Compound gear, first after the rotor in a small motor's greased gearbox; 900,000 a year. It turns on a fixed 1 mm hardened pin. Datum: that pin's axis, z = 0 at the collar the gear stands on. The lid's underside is at z = 6.1.

It is driven by a nylon 9-tooth pinion, module 0.25, 5.125 mm away, with teeth up to z = 5.8. It drives a nylon 22-tooth wheel, module 0.32, 5.28 mm away, at z = 1.9 to 3.7. The ratios are 32:9 and 22:11. The pressure angle is 25 degrees. In each mesh the pinion is shifted out by 0.2 module, and the wheel is shifted in by as much and thinned by 0.06 mm.

The driven wheel's hub, 1.9 mm across, rises beside our gear to z = 5.95. Speed is up to 269 rpm; torque is 5.4 mN m at most, in an overload.

Both mating gears are nylon, so this one is acetal: unlike plastics wear less against each other. The load is small. At 5.4 mN m the 11-tooth pinion sees 5.4 / 1.76 = 3.1 N over a 1.8 mm face, and plain acetal will do.

The pinion runs from z = 0 to 4.0, through the whole height of the driven wheel and 0.3 mm past it. The 32-tooth wheel sits on top, from 4.0 to 5.7, level with the rotor's teeth. Its tip radius is 4.2 mm, which passes the neighbour's hub with 5.28 - 4.2 - 0.95 = 0.13 mm to spare.

A 2.7 mm hub rises to z = 5.95. It meets the lid after 0.15 mm, before the wheel can touch anything. The 1.04 mm bore runs freely on the pin and has a lead-in at its lower end. A dish 0.4 mm deep lies between hub and rim.

The model, in build123d:

```python
"""First gear."""

from math import acos, cos, degrees, pi, radians, sin, tan
from build123d import *

FINE_LEAD_IN = 0.15
CAN_H = 19
CAN_T = 0.6
COVER_T = 0.8
COVER_Z = CAN_H - COVER_T
PLATE_T = 0.5
BOBBIN_H = 4.3
FLOOR_PLATE_Z = CAN_T
LOWER_BOBBIN_Z = FLOOR_PLATE_Z + PLATE_T
MIDDLE_Z = LOWER_BOBBIN_Z + BOBBIN_H + PLATE_T
UPPER_BOBBIN_Z = MIDDLE_Z + PLATE_T
GEAR_PLATE_Z = UPPER_BOBBIN_Z + BOBBIN_H + PLATE_T
GEAR_PLATE_T = 0.6
PIN_D = 1
PIN_PLAY = 0.04
COLLAR_H = 0.3
GEAR_Z = GEAR_PLATE_Z + GEAR_PLATE_T + COLLAR_H
STAGES = [(0.25, 9, 32), (0.32, 11, 22), (0.33, 9, 26), (0.28, 10, 31)]
PRESSURE_ANGLE, SHIFT, BACKLASH = 25, 0.2, 0.06  # pinions are shifted out and wheels in, to equal strength
ADDENDUM, DEDENDUM, ROOT_ROUND = 1, 1.25, 0.45  # in modules; each gap ends in one round that blends into both flanks
GEAR_GAP, END_PLAY = 0.3, 0.15  # a gear's hub meets the cover before its wheel meets the next
GEAR_H = COVER_Z - END_PLAY - GEAR_Z
THIRD_WHEEL_H, SECOND_WHEEL_H, FIRST_WHEEL_H = 1.6, 1.8, 1.7
SECOND_PINION_H = THIRD_WHEEL_H + GEAR_GAP
FIRST_PINION_H = SECOND_PINION_H + SECOND_WHEEL_H + GEAR_GAP
GEAR_HUB_D, GEAR_RIM, GEAR_DISH = 2.7, 0.9, 0.4
UP = (Align.CENTER, Align.CENTER, Align.MIN)


def polar(r, angle, about=(0, 0)):
    return about[0] + r * cos(radians(angle)), about[1] + r * sin(radians(angle))


def teeth_sketch(module, teeth, shift, thinning):
    """Involute spur teeth with round roots, the first on +x; the flanks run radially under the base circle."""
    alpha = radians(PRESSURE_ANGLE)
    pitch_r = module * teeth / 2
    base_r, tip_r, root_r = pitch_r * cos(alpha), pitch_r + module * (ADDENDUM + shift), pitch_r - module * (DEDENDUM - shift)
    thickness = module * (pi / 2 + 2 * shift * tan(alpha)) - thinning
    foot_r = root_r + module * ROOT_ROUND
    start_r = max(base_r, foot_r)

    def roll(r):
        return acos(min(base_r / r, 1))

    def half_tooth(r):
        return degrees(thickness / (2 * pitch_r) + tan(alpha) - alpha - tan(roll(r)) + roll(r))

    radii = [start_r + (tip_r - start_r) * (k / 4) ** 1.5 for k in range(5)]
    foot, tip, lean = half_tooth(foot_r), half_tooth(tip_r), half_tooth(foot_r) - degrees(roll(foot_r))
    with BuildSketch() as sketch:
        with BuildLine():
            for k in range(teeth):
                middle, gap, following = (360 * (k + part) / teeth for part in (0, 0.5, 1))
                for side in (-1, 1):
                    Spline(*[polar(r, middle + side * half_tooth(r)) for r in radii])
                    if foot_r < base_r:
                        Line(polar(foot_r, middle + side * foot), polar(base_r, middle + side * foot))
                Line(polar(tip_r, middle - tip), polar(tip_r, middle + tip))
                Spline(polar(foot_r, middle + foot), polar(root_r, gap), polar(foot_r, following - foot),
                       tangents=[polar(-1, middle + lean), polar(1, gap + 90), polar(1, following - lean)])
        make_face()
    return sketch.sketch


def pinion_sketch(stage):
    module, teeth, _ = STAGES[stage]
    return teeth_sketch(module, teeth, SHIFT, 0)


def wheel_sketch(stage):
    module, _, teeth = STAGES[stage]
    return teeth_sketch(module, teeth, -SHIFT, BACKLASH)


def wheel_root_r(stage):
    module, _, teeth = STAGES[stage]
    return module * (teeth / 2 - DEDENDUM - SHIFT)


def dish_sketch(stage, z):
    """The shallow ring between a wheel's hub and its rim."""
    with BuildSketch(Plane.XY.offset(z)) as sketch:
        Circle(wheel_root_r(stage) - GEAR_RIM)
        Circle(GEAR_HUB_D / 2, mode=Mode.SUBTRACT)
    return sketch.sketch


def gear_bore():
    """A running fit on its pin, with a lead-in at the lower end."""
    r = (PIN_D + PIN_PLAY) / 2
    with BuildPart() as part:
        Cylinder(r, GEAR_H, align=UP)
        Cone(r + FINE_LEAD_IN, r, FINE_LEAD_IN, align=UP)
    return part.part


top, bore = FIRST_PINION_H + FIRST_WHEEL_H, gear_bore()
with BuildPart() as part:
    extrude(pinion_sketch(1), amount=FIRST_PINION_H)
    extrude(Plane.XY.offset(FIRST_PINION_H) * wheel_sketch(0), amount=FIRST_WHEEL_H)
    extrude(dish_sketch(0, top), amount=-GEAR_DISH, mode=Mode.SUBTRACT)
    Cylinder(GEAR_HUB_D / 2, GEAR_H, align=UP)
    add(bore, mode=Mode.SUBTRACT)

result = part.part
```
